Two angular contact bearings on a caster's swivel pin are mounted back to back with a gap between them. I need the ring that spaces their inner rings.

Datum: the lower bearing's upper face, on the pin's axis. The journal is 19.99 mm in diameter. The inner rings' faces reach out to 29 mm. The outer rings are spaced by a separate aluminium ring, 6 mm long with a 41 mm bore, which stands still while this part turns with the pin.

The two spacers must be equally long, or the bearings' preload changes. A nut clamps the stack with up to 10 kN. The space is sealed from mud but sees outdoor temperatures. Quantity: four a year.

Length is what matters here: 6 mm, with parallel faces, matched to the outer spacer. Making it in aluminium as well means that both grow alike with temperature, so the preload stays put.

The bore is 20.2 mm, 0.2 mm over the journal. The bearings do the centring, and the sleeve slides on freely.

An outside diameter of 26 mm keeps it within the inner rings' 29 mm faces and 7.5 mm clear of the standing spacer all round. The ring's area is 210 mm², so 10 kN gives 48 MPa, well below 6061-T6's yield.

It is turned and bored from 28 mm bar, parted, then faced to just over length. Facing alone can leave the two spacers 0.02 mm apart, so this ring and its outer spacer are lapped together on one flat plate until they measure alike within 0.005 mm, and are kept as a pair.

The model, in CadQuery:

```python
"""Inner sleeve."""

import cadquery as cq

KINGPIN_BEARING = (20, 47, 14, 29)  # 7204, back to back: they carry 175 N m of a knock at half their static rating
KINGPIN_GAP = 6  # between the two bearings
KINGPIN_SHOULDER = 26


def sleeve(outside, bore, length):
    return cq.Workplane("XY").circle(outside / 2).circle(bore / 2).extrude(length)


INNER_SLEEVE = (KINGPIN_SHOULDER, KINGPIN_BEARING[0] + 0.2)

result = sleeve(*INNER_SLEEVE, KINGPIN_GAP)
```
